- Job: the turning work surface of a welding positioner, 315 mm across by its rating.
- Below: a spindle flange 108 mm across with four M6 threads, 10 mm deep, on a 95 mm circle. Pipe up to 50 mm passes through the centre.
- Above: chucks held by three M10 bolts at 120°, on circles from 150 to 200 mm. Nothing may stand above the face.
- A carbon brush presses on the underside with 37 N, between radii of 125 and 157 mm, and takes welding current of 300 A at 60 % duty.

- Loads: 30 kg level; 20 kg in any position, with an overturning moment of up to 35 N m on the flange; 27 N m of drive torque.
- Hot spatter, hammer blows, clamps.
- 1,000 a year.

The table is a current path and a clamping face at once, so it is unpainted S235 plate. The blank is laser-cut, then turned on both sides: the top must be flat for the work, and the underside must run true against the brush.

At 11 mm thick, the plate takes a 6.5 mm counterbore from above and a 1.5 mm recess from below, with 3 mm left under each screw head. The heads end 0.5 mm below the face. An overturning moment of 35 N m pulls about 2 x 35 / (4 x 0.0475) = 370 N on the worst M6 screw.

The recess is 108.1 mm across and centres the table on the spindle. The bore is 65 mm.

Three slots, 11 mm wide, run from radius 60 to 120 mm. They take bolt circles from 131 to 229 mm and end before the brush's track. Shallow rings of 100, 180 and 260 mm help to centre work by eye.

The model, in OpenSCAD:

```openscad
// Table. z = 0 is the underside.

$fn = 96;
RIM_FN = 360;
eps = 0.01;

CLEAR = 6.6;  // for M6
CBORE_D = 11;  // for M6 socket heads
CBORE_DEPTH = 6.5;
LEAD_IN = 0.5;
SPINDLE_FLANGE_D = 108;
TABLE_D = 315;
TABLE_T = 11;
BORE_D = 65;
RECESS_D = SPINDLE_FLANGE_D + 0.1;
RECESS_DEPTH = 1.5;
HUB_PCD = 95;
HUB_ANGLE = 30;
SLOT_W = 11;  // for M10 chuck bolts
SLOT_FROM = 60;
SLOT_TO = 120;
SLOT_ANGLES = [90, 210, 330];
RING_DS = [100, 180, 260];
RING_DEPTH = 0.5;

// The section of the round piece, as (radius, z).
module half_section() {
    difference() {
        polygon([
            [BORE_D / 2, RECESS_DEPTH],
            [RECESS_D / 2, RECESS_DEPTH],
            [RECESS_D / 2, LEAD_IN],
            [RECESS_D / 2 + LEAD_IN, 0],
            [TABLE_D / 2 - LEAD_IN, 0],
            [TABLE_D / 2, LEAD_IN],
            [TABLE_D / 2, TABLE_T - LEAD_IN],
            [TABLE_D / 2 - LEAD_IN, TABLE_T],
            [BORE_D / 2 + LEAD_IN, TABLE_T],
            [BORE_D / 2, TABLE_T - LEAD_IN]
        ]);
        for (d = RING_DS)
            polygon([
                [d / 2 - RING_DEPTH - eps, TABLE_T + eps],
                [d / 2, TABLE_T - RING_DEPTH],
                [d / 2 + RING_DEPTH + eps, TABLE_T + eps]
            ]);
    }
}

module table_slots() {
    for (a = SLOT_ANGLES)
        rotate(a)
            hull()
                for (x = [SLOT_FROM + SLOT_W / 2, SLOT_TO - SLOT_W / 2])
                    translate([x, 0])
                        circle(d = SLOT_W);
}

module counterbore_hole() {
    translate([0, 0, -eps])
        cylinder(d = CLEAR, h = TABLE_T + 2 * eps);
    translate([0, 0, TABLE_T - CBORE_DEPTH])
        cylinder(d = CBORE_D, h = CBORE_DEPTH + eps);
}

difference() {
    rotate_extrude($fn = RIM_FN)
        half_section();
    translate([0, 0, -eps])
        linear_extrude(TABLE_T + 2 * eps)
            table_slots();
    for (a = [0:90:270])
        rotate(HUB_ANGLE + a)
            translate([HUB_PCD / 2, 0, 0])
                counterbore_hole();
}
```
